A servo motor's encoder needs a lid that a fitter can take off in the field and that keeps out water at 1 m depth, which presses on it with about 230 N. It lands on four 8 mm metal stops round M5 threads, 13 mm deep: seen from the rear, one lies 47.5 mm to the left of the axis and 68.5 mm above it, and the others follow by quarter turns; a flat gasket between fills a gap of 1.5 mm, and ribs bored to 146.5 mm, 4.7 mm deep, centre it. Measured rearward from the stops, the encoder, 53 mm across, stands out 3.5 mm; the shield in front is about 154 mm square with bevelled corners, save that its top is raised and stands 79.5 mm above the axis, and 5,000 lids are needed a year.

The lid is a shallow dish, 153.8 mm wide and 9.5 mm high, so that its edge follows the shield's. Its top is raised by 1.8 mm for the same reason, and stays 0.8 mm below the shield's. It is die-cast in A380 with a 3 mm floor, which leaves 3 mm of air behind the encoder. A ring and eight low ribs stiffen the floor against the water's pressure.

The joint face and the pilot are turned in one chucking, so the face that presses the gasket is flat. The pilot is 146.3 mm across and 4.2 mm long: 0.2 mm of play in the ribs, and 0.5 mm short of their floor, so that the lid lands on the stops and nowhere else.

The M5 x 16 screws sit in recesses 5.4 mm deep, which hide their 5 mm heads and leave 11.9 mm for the thread. Pockets in the corners keep the walls even.

The part in CadQuery (millimetres):

```python
"""Cover. Z is 0 on the face that lands on the stops and points forward, into the shield; Y is up."""

import math
import cadquery as cq

FRAME, CORNER, EDGE_R = 155, 17, 1.5
COVER_L = 9.5
SWING_R = 102  # a circle that clears the corners
STOCK = 0.6
DIAGONALS = (45, 135, 225, 315)
CLEARANCE = {2.5: 2.9, 4: 4.5, 5: 5.5, 6: 6.6}
COVER_ROOF_H = 1.8
COVER_W = 153.8
COVER_WALL = 3
COVER_M = 5
COVER_SCREW, COVER_SEAT, COVER_BORE = (47.5, 68.5), -4.1, 10.5
PILOT_D = 146.4
PILOT_L = 4.2
RIB_R = 66
ENCODER_D = 53


def slope(degrees):
    return math.tan(math.radians(degrees))


def pinwheel(x, y):
    return [(x, y), (-y, x), (-x, -y), (y, -x)]


COVER_SCREWS = pinwheel(*COVER_SCREW)


def outline(inset=0.0, roof=0.0):
    """The corners of the body's section: a square with four bevels. roof lifts its top between the upper two."""
    half = FRAME / 2 - inset
    flat = FRAME / 2 - CORNER - inset * slope(22.5)
    return [(half, flat), (flat - roof, half + roof), (roof - flat, half + roof), (-half, flat),
            (-half, -flat), (-flat, -half), (flat, -half), (half, -flat)]


def octagon(z, inset=0.0, radius=EDGE_R, roof=0.0):
    points = outline(inset, roof)
    section = cq.Sketch().polygon([*points, points[0]]).vertices().fillet(radius).reset()
    return section.moved(cq.Location(cq.Vector(0, 0, z)))


def half_section(profile):
    """A closed profile to revolve. A third number at a corner rounds it."""
    points = [point[:2] for point in profile]
    section = cq.Sketch().polygon([*points, points[0]])
    for r, z, *radius in profile:
        if radius:
            section = section.vertices(cq.NearestToPointSelector((r, z, 0))).fillet(radius[0]).reset()
    return cq.Workplane("XZ").placeSketch(section)


def outside_of(profile, z):
    """What the lathe takes off outside a profile that starts at the free end; z lies clear beyond that end."""
    return half_section([(profile[0][0], z), *profile, (FRAME, profile[-1][1]), (FRAME, z)]).revolve()


def boss(z0, z1, radius, draft=2):
    """A cast boss on the axis, rising from z0 to z1, where it has that radius."""
    return half_section([(0, z0), (radius + abs(z1 - z0) * slope(draft), z0), (radius, z1), (0, z1)]).revolve()


def rib(r0, r1, z0, z1, width, draft=2):
    """A cast rib along X from r0 to r1, rising from z0 to z1, where it has that width."""
    root = width / 2 + abs(z1 - z0) * slope(draft)
    return (
        cq.Workplane("YZ", origin=(r0, 0, 0))
        .polyline([(-root, z0), (root, z0), (width / 2, z1), (-width / 2, z1)])
        .close()
        .extrude(r1 - r0)
    )


COVER_INSET = (FRAME - COVER_W) / 2
COVER_PROFILE = [(RIB_R - 1, PILOT_L), (PILOT_D / 2 - 0.6, PILOT_L), (PILOT_D / 2 - 0.05, PILOT_L - 0.55), (PILOT_D / 2 - 0.05, 0), (SWING_R, 0)]


def cover_casting():
    """The cover as it leaves the die: a dish with a pilot ring, pockets in its corners and ribs inside."""
    floor, top, pilot, rim = COVER_WALL - COVER_L, PILOT_L + STOCK, PILOT_D / 2, COVER_W / 2 - COVER_WALL
    casting = (
        cq.Workplane("XY")
        .placeSketch(
            octagon(STOCK, COVER_INSET, 2.5, COVER_ROOF_H),
            octagon(-COVER_L, COVER_INSET + 0.3, 2.5, COVER_ROOF_H),
        )
        .loft()
        .faces("<Z")
        .edges()
        .fillet(EDGE_R)
        .union(boss(STOCK, top, pilot + 0.3, 3))
    )

    ring = ENCODER_D / 2 + 6
    dish = half_section([(0, top), (pilot - 2.2, top), (pilot - 2.9, floor, 1.5), (ring + 1.3, floor, 1), (ring + 1, floor + 3.5), (ring - 1, floor + 3.5),
                         (ring - 1.3, floor, 1), (0, floor)]).revolve()
    casting = casting.cut(dish)

    spoke = rib(ring, pilot - 1, floor - 1, floor + 3, 2, 6)
    for i in range(8):
        casting = casting.union(spoke.rotate((0, 0, 0), (0, 0, 1), 22.5 + 45 * i))

    pads = (
        cq.Workplane("XY", origin=(0, 0, floor - 1))
        .polarArray(RIB_R - 0.5 + (pilot - RIB_R) / 2, DIAGONALS[0], 360, 4)
        .rect(pilot - RIB_R, 6)
        .extrude(top - floor + 1, taper=3.5)
    )
    casting = casting.union(pads)

    corners = (
        octagon(0, FRAME / 2 - rim, 2.5)
        .circle(pilot + 0.8, mode="s")
        .push([(0, rim), (0, -rim)])
        .rect(54, 20, mode="s")
        .reset()
        .push([(rim, 0), (-rim, 0)])
        .rect(20, 54, mode="s")
        .reset()
        .push(COVER_SCREWS[::2])
        .rect(COVER_BORE + 4, 40, mode="s")
        .reset()
        .push(COVER_SCREWS[1::2])
        .rect(40, COVER_BORE + 4, mode="s")
        .reset()
        .vertices()
        .filter(lambda v: min(abs(v.X), abs(v.Y)) < 56)
        .fillet(1.6)
        .reset()
    )
    pockets = (
        cq.Workplane("XY", origin=(0, 0, STOCK))
        .placeSketch(corners)
        .extrude(floor - STOCK, taper=4)
        .faces("<Z")
        .edges()
        .fillet(0.8)
    )
    casting = casting.cut(pockets)

    seat = boss(-COVER_L - 1, COVER_SEAT, COVER_BORE / 2 - 0.3, 5)
    for x, y in COVER_SCREWS:
        casting = casting.cut(seat.translate((x, y, 0)))
    core = boss(STOCK, floor + 1, 1.6, 4)
    for x, y in pinwheel(COVER_SCREW[0] + 2.5, COVER_SCREW[1] - 10):
        casting = casting.cut(core.translate((x, y, 0)))
    return casting


cover = (
    cover_casting()
    .cut(outside_of(COVER_PROFILE, PILOT_L + 1))
    .pushPoints(COVER_SCREWS)
    .hole(CLEARANCE[COVER_M], COVER_L)
)

result = cover
```
